We need the seal between a robot's connector panel and the cast box behind it. Take the panel's centre as datum. The panel is 3 mm aluminium sheet, 428 × 161 with 8 mm corners. The box has a window of 380 × 117 with 15 mm corners, on the same centre. Eight M6 screws pull the panel down at ±68 and ±202 across and ±69.5 up. Each passes through a steel spacer ring, 10 mm outside and 1.6 thick, which fixes the gap. The rings are loose and must not fall out while the panel is offered up. The joint has to meet IP67 in oil mist and hose water, and the panel comes off for repairs. Yearly need: 300.

The screws stand up to 139 mm apart on thin sheet, so a hard gasket would bow the panel between them. Closed-cell foam seals at low pressure. It must be a nitrile grade (NBR/PVC), because the common EPDM foam swells in oil mist. I take 2.5 mm sheet: pressed to the rings' 1.6 mm it is squeezed by 36 %, which leaves reserve for an uneven panel.

The outline follows the panel and the opening follows the window, so the land is 22 mm wide above and below and 24 mm at the ends. The screw holes are 9.7 mm for a 10 mm ring: the foam grips the rings and carries them with it. About 6 mm of foam stays on either side of each hole, so the seal runs unbroken past the screws.

It is cut on a knife plotter, which needs no tool for 300 pieces. It must not be cut by laser: the PVC in the foam would give off hydrogen chloride, which is toxic and corrodes the machine.

The model, in build123d:

```python
"""Panel gasket, flat on z = 0, with y up the panel. The panel's centre lies at (0, 106.5), not at the origin."""

import math
from typing import NamedTuple
from build123d import *

WAYS = {"+x": (1, 0, 0), "-x": (-1, 0, 0), "+y": (0, 1, 0), "-y": (0, -1, 0), "+z": (0, 0, 1), "-z": (0, 0, -1)}
PITCH = {3: 0.5, 4: 0.7, 5: 0.8, 6: 1, 8: 1.25, 10: 1.5, 12: 1.75, 16: 2}
CLEARANCE = {3: 3.4, 4: 4.5, 5: 5.5, 6: 6.6, 8: 9, 10: 11, 12: 13.5, 16: 17.5}


def grid(us, vs):
    return [(u, v) for u in us for v in vs]


def point(axis, level, spot=(0, 0)):
    """A spot is (y, z) across x, (x, z) across y and (x, y) across z."""
    u, v = spot
    return {"x": (level, u, v), "y": (u, level, v), "z": (u, v, level)}[axis[-1]]


def sign(side):
    return 1 if side[0] == "+" else -1


class Seat(NamedTuple):
    """A round machined face or bore, open toward side; lead is the chamfer at its mouth, island the diameter of a stud that stays in its middle."""
    side: str
    floor: float
    spot: tuple
    d: float
    deep: float
    lead: float = 0
    island: float = 0


class Drill(NamedTuple):
    """A hole that is drilled, tapped (deep is the thread's length) or reamed."""
    at: tuple
    out: tuple
    d: float
    deep: float
    kind: str = "drill"
    through: bool = False
    fine: float = 0

    @property
    def pitch(self):
        return self.fine or PITCH[self.d]

    @property
    def core(self):
        return {"drill": self.d, "ream": self.d - 0.2}.get(self.kind) or round(self.d - self.pitch + 0.01, 1)

    @property
    def drilled(self):
        return self.deep + (0 if self.through or self.kind == "drill" else 2 if self.kind == "ream" else 2 * self.pitch)


def drills(side, level, spots, d, deep, kind="drill", through=False, fine=0):
    return [Drill(point(side, level, spot), WAYS[side], d, deep, kind, through, fine) for spot in spots]


class Screws(NamedTuple):
    """A set of socket screws: their heads bear at level, on that side of a grip of plates."""
    d: int
    length: float
    grip: float
    side: str
    level: float
    spots: list

    def clear(self, above=0):
        return drills(self.side, self.level + sign(self.side) * above, self.spots, CLEARANCE[self.d], self.grip + above, through=True)

    def tapped(self, through=0):
        deep = through or self.length - self.grip + 2 * PITCH[self.d]
        return drills(self.side, self.level - sign(self.side) * self.grip, self.spots, self.d, deep, "tap", bool(through))

    def seats(self, d, deep):
        return [Seat(self.side, self.level, spot, d, deep) for spot in self.spots]


BOX_GASKET = 1.6
FOAM = 2.5
FOAM_HOLE = 9.7
SHEET = 3
BOX_REAR = -590
BOX_WINDOW = ((-190, 48), (190, 165))
PANEL = ((-214, 26), (214, 187))
PANEL_FACE = BOX_REAR - BOX_GASKET - SHEET
PANEL_SCREWS = Screws(6, 14, SHEET + BOX_GASKET, "-x", PANEL_FACE, grid((-202, -68, 68, 202), (37, 176)))
CUT = Mode.SUBTRACT


def outline(corners):
    """A closed sketch through corners (u, v) or (u, v, radius)."""
    spots, ends = [Vector(c[0], c[1]) for c in corners], []
    for k, corner in enumerate(corners):
        back, ahead = (spots[k - 1] - spots[k]).normalized(), (spots[(k + 1) % len(spots)] - spots[k]).normalized()
        leg = corner[2] / math.tan(math.radians(back.get_angle(ahead)) / 2) if len(corner) > 2 else 0
        ends.append((spots[k] + back * leg, -back, spots[k] + ahead * leg))
    return joined(ends)


def joined(bends):
    """A face from bends (start, direction, end) and the straights between them."""
    edges = []
    for (start, way, end), (following, _, _) in zip(bends, bends[1:] + bends[:1]):
        if (end - start).length > 1e-6:
            edges.append(Edge.make_tangent_arc(start, way, end))
        edges.append(Edge.make_line(end, following))
    return Face(Wire(edges))


def oblong(low, high, r=0):
    corners = [(low[0], low[1]), (high[0], low[1]), (high[0], high[1]), (low[0], high[1])]
    return outline([(*c, r) for c in corners] if r else corners)


def disc(r, centre=(0, 0)):
    return Face(Wire.make_circle(r, Plane(Vector(centre))))


sketch = oblong(*PANEL, 8)
thick = FOAM
holes = [(PANEL_SCREWS.spots, FOAM_HOLE)]
windows = [oblong(*BOX_WINDOW, 15)]

with BuildPart() as piece:
    extrude(sketch, thick, dir=(0, 0, 1))
    extrude([disc(d / 2, spot) for spots, d in holes for spot in spots] + list(windows), thick, dir=(0, 0, 1), mode=CUT)

result = piece.part
```
